An encoder's glass disc turns with a motor shaft on a small spindle, which must come off again when the encoder is changed. Heights are from the floor of the shaft's socket.

- Socket: 12 H7, 10 mm deep, with an M5 thread beyond its floor. At 5 mm height a 3 mm pin stands 1.5 mm into it from one side, so that the spindle seats one way only.
- Two ball bearings, 12 × 24 × 6 mm, lie from 15.4 to 27.4 mm and carry the encoder's body.
- Glass disc: 44 mm outside, 16 mm bore, 1 mm thick, lower face at 31.4 mm, glued. It must run true.
- On it lies a ring magnet, 22 × 16 × 2 mm, for a turn counter. A brake nearby leaves a stray field in the shaft, which mustn't reach the counter.
- 3000 rpm; 3000 pieces a year.

A magnetic steel would lead the shaft's stray field to the counter, so the spindle is 303 stainless, which also turns well. Disc table and journal are finished true to each other, and nose and journal are ground together, because run-out here is reading error.

A 5.5 mm bore lets one M5 screw pull the spindle onto the socket's floor from the open end. The screw must be stainless A4, for a magnetic one would lead the field up the bore to the counter. The nose is 11.98 mm, for 0.02 to 0.04 mm of play in the H7 socket. A slot 3.2 mm wide, 1.8 mm deep and 8 mm long takes the pin.

The bearings sit on 12.01 mm, between a circlip groove and a shoulder. The shoulder is 15 mm across, so it touches only the inner ring, and it holds the table 1 mm off the outer one.

The table is 30 mm across and 3 mm thick, and supports the glass near its track. Above it a 15.9 mm hub, 3 mm high, receives disc and magnet and leaves room to centre the disc before the glue sets.

The model, in build123d:

```python
"""Encoder spindle."""

import math
from build123d import *

SEAT_GRIP = 0.01  # interference of a journal in its bearing
CLEAR = {3: 3.4, 4: 4.5, 5: 5.5, 6: 6.6, 8: 9}  # ISO 273 medium
FLANGE_T = 20
SPINDLE_BEARING = (12, 24, 6)
CIRCLIP = {12: (11.5, 1, 3.3, 2.1), 35: (33, 1.5, 5.6, 3.9), 42: (39.5, 1.75, 6.5, 4.5), 45: (42.5, 1.75, 6.7, 4.7)}  # DIN 471: groove, thickness, lug, width
CIRCLIP_ROOM = 0.1
FRAME_L = 151
REAR_Z = FLANGE_T + FRAME_L
REAR_L = 141
SHAFT_END_Z = 323
NOSE_D = 12
NOSE_L = 10
NOSE_PLAY = 0.02
NOSE_SLOT = (3.2, 8, 1.8)
PLATE_Z = REAR_Z + REAR_L
PLATE_T = 10
PLATE_NOSE = 3
TETHER_Z = PLATE_Z + PLATE_T + PLATE_NOSE
TETHER_T = 0.4
SPINDLE_Z = SHAFT_END_Z - NOSE_L
ENCODER_Z = TETHER_Z + TETHER_T
ENCODER_SHOULDER = 3
SPINDLE_BEARING_Z = ENCODER_Z + ENCODER_SHOULDER
SPINDLE_SHOULDER_Z = SPINDLE_BEARING_Z + 2 * SPINDLE_BEARING[2]
SPINDLE_SHOULDER_D, SPINDLE_TABLE_D, SPINDLE_TABLE_T = 15, 30, 3
CODE_DISC_Z = SPINDLE_SHOULDER_Z + 1 + SPINDLE_TABLE_T
CODE_DISC_BORE = 16
CODE_DISC_T = 1
COUNT_MAGNET_T = 2


def chamfered(*corners):
    """An outline of corners; a third number breaks that corner by so much."""
    points = []
    for k, (r, z, *size) in enumerate(corners):
        for a, b, *_ in (corners[k - 1], corners[(k + 1) % len(corners)]) if size else ():
            share = size[0] / math.hypot(a - r, b - z)
            points.append((r + (a - r) * share, z + (b - z) * share))
        if not size:
            points.append((r, z))
    return points


def outline(corners, plane=Plane.XY):
    """A sketch through corners; a third number rounds that corner."""
    with BuildSketch(plane) as sketch:
        Polygon(*[corner[:2] for corner in corners], align=None)
        for x, y, *radius in corners:
            if radius:
                fillet(sketch.vertices().sort_by_distance((x, y, 0))[0], radius[0])
    return sketch.sketch


def section(corners):
    """Half a section (r, z), to be revolved about z."""
    return outline(corners, Plane.XZ)


def from_above(y):
    """A plane across y that looks to +y; its own y runs to -z."""
    return Plane((0, y, 0), x_dir=(1, 0, 0), z_dir=(0, 1, 0))


def clip_groove(d, z, way):
    """The corners of a DIN 471 groove in the diameter d; the ring bears at z and lies on the side `way`."""
    groove, thickness, *_ = CIRCLIP[round(d)]
    near, far = sorted((z, z + way * (thickness + CIRCLIP_ROOM)))
    return [(d / 2, near), (groove / 2, near), (groove / 2, far), (d / 2, far)]


SPINDLE_D, SPINDLE_NOSE_D, SPINDLE_HUB_D = SPINDLE_BEARING[0] + SEAT_GRIP, NOSE_D - NOSE_PLAY, CODE_DISC_BORE - 0.1
SPINDLE_SHOULDER, SPINDLE_TABLE = SPINDLE_SHOULDER_Z - SPINDLE_Z, CODE_DISC_Z - SPINDLE_Z
SPINDLE_L, SPINDLE_GROOVE = SPINDLE_TABLE + CODE_DISC_T + COUNT_MAGNET_T, clip_groove(SPINDLE_D, SPINDLE_BEARING_Z - SPINDLE_Z, -1)
SPINDLE_SECTION = chamfered(
    (CLEAR[5] / 2, 0), (SPINDLE_NOSE_D / 2, 0, 0.8), (SPINDLE_NOSE_D / 2, SPINDLE_GROOVE[0][1]), *SPINDLE_GROOVE[1:], (SPINDLE_D / 2, SPINDLE_SHOULDER), (SPINDLE_SHOULDER_D / 2, SPINDLE_SHOULDER),
    (SPINDLE_SHOULDER_D / 2, SPINDLE_TABLE - SPINDLE_TABLE_T), (SPINDLE_TABLE_D / 2, SPINDLE_TABLE - SPINDLE_TABLE_T, 0.3), (SPINDLE_TABLE_D / 2, SPINDLE_TABLE, 0.3),
    (SPINDLE_HUB_D / 2, SPINDLE_TABLE), (SPINDLE_HUB_D / 2, SPINDLE_L, 0.3), (CLEAR[5] / 2, SPINDLE_L))

width, length, depth = NOSE_SLOT
with BuildPart() as spindle:
    revolve(section(SPINDLE_SECTION), Axis.Z)
    with BuildSketch(from_above(NOSE_D / 2 - depth)):
        SlotOverall(2 * length, width, rotation=90)
    extrude(amount=depth, mode=Mode.SUBTRACT)

result = spindle.part
```
